- Drives a toy boat through water. One wheel on each side, the same piece for both.
- Fits the end of a plain 2 mm steel axle, which reaches the hub's outer face. A child pushes it on by thumb, with 45 N at most, and it must then carry 2 N mm.
- The axle lies 15 mm above the water, or 12 mm with the boat loaded.
- The wheels may be the tallest thing on the boat, which must stay within 80 mm of height.
- Frame sticks cross the boat 54 mm behind the axle and 65 mm in front.
- Children hold, flick and drop it. It is posted loose in a padded bag.
- 200,000 a year.

With the axle 15 mm above the water, a useful blade starts at about that radius. Eight blades, 20.5 long and 10 wide, run from 15.5 to 36 mm, so the lowest is just covered and at least two are always in the water. At 72 across, the wheel is inside the height limit.

PP bends when dropped and stands water. The wheel parts across the middle of the blades, which thin toward both edges by draft, so no slides are needed. The spokes taper from the hub, and a ring 20.5 across ties them together.

A full-length press fit would be too stiff for a thumb. The hub grips on a 1.92 land only 1.2 long, with 2.05 pilot bores on each side. With a bore tolerance of 0.035, the loosest fit is 0.045 tight: about 15 MPa x 7.5 mm² x 0.2 x 1 mm = 23 N mm, well over the 2 needed. The tightest may take the whole 45 N to seat, which is to be tested.

The model, in build123d:

```python
"""Paddle wheel."""

from math import radians, tan
from build123d import *

DRAFT = 0.6
CORNER_R = 0.5
LEAD_IN = 0.3
WHEEL_D, BLADES = 72, 8
BLADE_L, BLADE_W, BLADE_T = 20.5, 10, 1.15
RIB_W, RIB_PROUD = 0.5, 0.12
BEAD_D, NICK_L, NICK_DEEP = 1.4, 1.2, 0.5
SPOKE_W, SPOKE_T = 2.8, 1.25
RING_OD, RING_ID = 20.5, 18
HUB_D, HUB_L = 4.4, 4.4
PAD_D, PAD_R, PAD_W = 1.9, 8.3, 2.2  # an ejector pad on each spoke, inside the ring
GRIP_BORE, GRIP_L, PILOT_BORE = 1.92, 1.2, 2.05  # the hub grips on a short land, so that a thumb seats it
LOW = (Align.CENTER, Align.CENTER, Align.MIN)
SLOPE = tan(radians(DRAFT))


def bore_profile(*steps):
    """Half of a bore through (diameter, z) steps that rise, with a lead-in at each end."""
    (first_d, z0), *middle, (last_d, z1) = steps
    wall = [(first_d + LEAD_IN, z0), (first_d, z0 + LEAD_IN), *middle, (last_d, z1 - LEAD_IN), (last_d + LEAD_IN, z1)]
    with BuildSketch(Plane.XZ) as profile:
        Polygon((0, z0), *[(d / 2, z) for d, z in wall], (0, z1), align=None)
    return profile.sketch


def paddle():
    """One spoke with its blade, along +X; thickest at the parting, z = 0."""
    tip = WHEEL_D / 2
    root, middle = tip - BLADE_L, tip - BLADE_L / 2
    with BuildPart() as arm:
        with BuildSketch():
            Rectangle(root + 1, SPOKE_T, align=(Align.MIN, Align.CENTER))
        extrude(amount=HUB_L / 2, both=True, taper=DRAFT)
        with BuildSketch(Plane.XZ):
            edge = [(HUB_D / 2 - CORNER_R, HUB_L / 2), (RING_ID / 2, SPOKE_W / 2), (root + 1, SPOKE_W / 2)]
            Polygon(*[(x, -z) for x, z in edge], *edge[::-1], align=None)
        extrude(amount=SPOKE_T, both=True, mode=Mode.INTERSECT)
        with Locations((PAD_R, 0)):
            Cylinder(PAD_D / 2, PAD_W)
        with BuildSketch():
            with Locations((middle, 0)):
                Rectangle(BLADE_L, BLADE_T)
        extrude(amount=BLADE_W / 2, both=True, taper=DRAFT)
        with Locations((middle, 0)):
            Box(BLADE_L, BLADE_T + 2 * RIB_PROUD, RIB_W)
        # a bead for the ejector pin at each end of the blade's lower half, z < 0, and a nick beside it
        with Locations((middle, 0, -BLADE_W / 2)):
            with GridLocations(BLADE_L - BEAD_D - 2 * RIB_PROUD, 0, 2, 1):
                Cone(BEAD_D / 2 - BLADE_W / 2 * SLOPE, BEAD_D / 2, (BLADE_W - RIB_W) / 2, align=LOW)
            with GridLocations(BLADE_L - 2 * BEAD_D - NICK_L - 4 * RIB_PROUD, 0, 2, 1):
                Box(NICK_L, 2 * BLADE_T, 2 * NICK_DEEP, mode=Mode.SUBTRACT)
    return arm.part


arm = paddle()
with BuildPart() as wheel:
    with BuildSketch():
        Circle(HUB_D / 2)
    extrude(amount=HUB_L / 2, both=True, taper=DRAFT)
    with BuildSketch():
        Circle(RING_OD / 2)
        Circle(RING_ID / 2, mode=Mode.SUBTRACT)
    extrude(amount=SPOKE_W / 2, both=True)
    with PolarLocations(0, BLADES):
        add(arm)
    half = [(GRIP_BORE, GRIP_L / 2), (PILOT_BORE, GRIP_L / 2 + LEAD_IN), (PILOT_BORE, HUB_L / 2)]
    revolve(bore_profile(*[(d, -z) for d, z in half[::-1]], *half), Axis.Z, mode=Mode.SUBTRACT)

result = wheel.part
```
